A small wiper clears the window of an outdoor camera. This arm joins its hub to its blade and presses the blade on the glass with 1 to 2 N.

Heights are from the glass, distances from the pivot's axis. The hub is 14 mm across, its top at 12 mm, with two M2 threads 4.5 mm either side of the axis, square to the arm. The blade's holder sits 40 mm out, its back at 9.5 mm. It snaps on by a 2.4 mm stud and rocks on it, between cheeks 5.2 mm apart that keep it in line. The arm swings 85 degrees at 180 deg/s, in rain and frost from -20 to 50 °C. We fit 150 a year.

If the arm itself is the spring, it needs no hinge at its root and no coil that could freeze. I cut it from 0.5 mm stainless spring strip, 5 mm wide so that it fits between the holder's cheeks, and bend it.

One end is a 14 mm disc with two 2.4 mm holes, which matches the hub. Two bends, 12 and 33 mm out, bring the strip down 2.5 mm and level again at the holder, where a 2.6 mm hole lets the stud rock.

The root is bent 4 degrees further than it sits. Over the remaining 28 mm that is 2 mm of spring. The glass pushes the strip up off the hub's edge, so only the screw heads hold it, 38 mm from the stud. With the disc's extra width counted, its rate is about 0.6 N/mm, so it presses with 1.2 N. The stress where the strip leaves the disc is 1.2 × 33/0.21 = 190 MPa, low for hard spring strip, so the force should last.

CAD program (build123d, mm):

```python
"""Wiper arm. A leaf spring; the blade rocks on a stud in its tip.

Drawn as it sits on the glass: the root's extra 4 degrees of bend are not in this shape.
z = 0 is the hub's foot, 3 mm above the glass.
"""

import math
from build123d import *

CLEAR = {2: 2.4, 3: 3.4, 4: 4.5, 5: 5.5, 6: 6.6, 8: 9}
WIPER_HUB = (14, 9)
LEAF_SCREWS = [(0, -4.5), (0, 4.5)]
BLADE_AT = 40
BLADE_BACK = 6.5
LEAF_W = 5
LEAF_T = 0.5
LEAF_BENDS = (12, 33)
BLADE_STUD = 2.4


def path(corners, close=False):
    """Lines through corners (x, y), rounded where a corner has a radius as its third number."""
    points, ends = [Vector(*c[:2]) for c in corners], []
    for k, (corner, p) in enumerate(zip(corners, points)):
        if len(corner) < 3 or not corner[2]:
            ends.append((p, None, p))
            continue
        a, b = (points[k - 1] - p).normalized(), (points[(k + 1) % len(points)] - p).normalized()
        half = math.acos(a.dot(b)) / 2
        leg = corner[2] / math.tan(half)
        ends.append((p + a * leg, p + (a + b).normalized() * corner[2] * (1 / math.sin(half) - 1), p + b * leg))
    edges = []
    for k, (start, mid, end) in enumerate(ends):
        if mid is not None:
            edges.append(Edge.make_three_point_arc(start, mid, end))
        onward = ends[(k + 1) % len(ends)][0]
        if (close or k + 1 < len(ends)) and (onward - end).length > 1e-6:
            edges.append(Edge.make_line(end, onward))
    return Wire(edges)


def area_of(corners):
    return sum(a[0] * b[1] - a[1] * b[0] for a, b in zip(corners, [*corners[1:], corners[0]])) / 2


def outline(corners):
    """The face inside a closed path."""
    return Face(path(corners if area_of(corners) > 0 else corners[::-1], close=True))


def rounded(width, height, radius, x=0, y=0):
    return outline([(x + i * width / 2, y + k * height / 2, radius) for i, k in ((1, -1), (1, 1), (-1, 1), (-1, -1))])


def beside(corners, gap, close=False):
    """The corners of the path that runs gap to the left of this one."""
    out, count = [], len(corners)
    for k, corner in enumerate(corners):
        p = Vector(*corner[:2])
        a, b = (p - Vector(*corners[k - 1][:2])).normalized(), (Vector(*corners[(k + 1) % count][:2]) - p).normalized()
        a, b = (a if close or k else b), (b if close or k + 1 < count else a)
        q = p + Vector(-a.Y - b.Y, a.X + b.X) * (gap / (1 + a.dot(b)))
        radius = max(corner[2] - gap * math.copysign(1, a.cross(b).Z), 0) if len(corner) > 2 and corner[2] else 0
        out.append((q.X, q.Y, radius))
    return out


def strip(corners, thickness):
    """The section of bent sheet: one face runs through the corners, and the sheet lies to its left."""
    return outline([*corners, *beside(corners, thickness)[::-1]])


(diameter, root), (down, out), tip = WIPER_HUB, LEAF_BENDS, BLADE_AT + 4
with BuildPart() as part:
    extrude(Plane.XZ * strip([(-diameter, root), (down, root, 4 * LEAF_T), (out, BLADE_BACK, 5 * LEAF_T), (tip, BLADE_BACK)], LEAF_T), diameter, both=True)
    with BuildSketch():
        Circle(diameter / 2)
        add(rounded(tip, LEAF_W, 2, tip / 2))
        with Locations(*LEAF_SCREWS):
            Circle(CLEAR[2] / 2, mode=Mode.SUBTRACT)
        with Locations((BLADE_AT, 0)):
            Circle(BLADE_STUD / 2 + 0.1, mode=Mode.SUBTRACT)
    extrude(amount=2 * root, mode=Mode.INTERSECT)

result = part.part
```
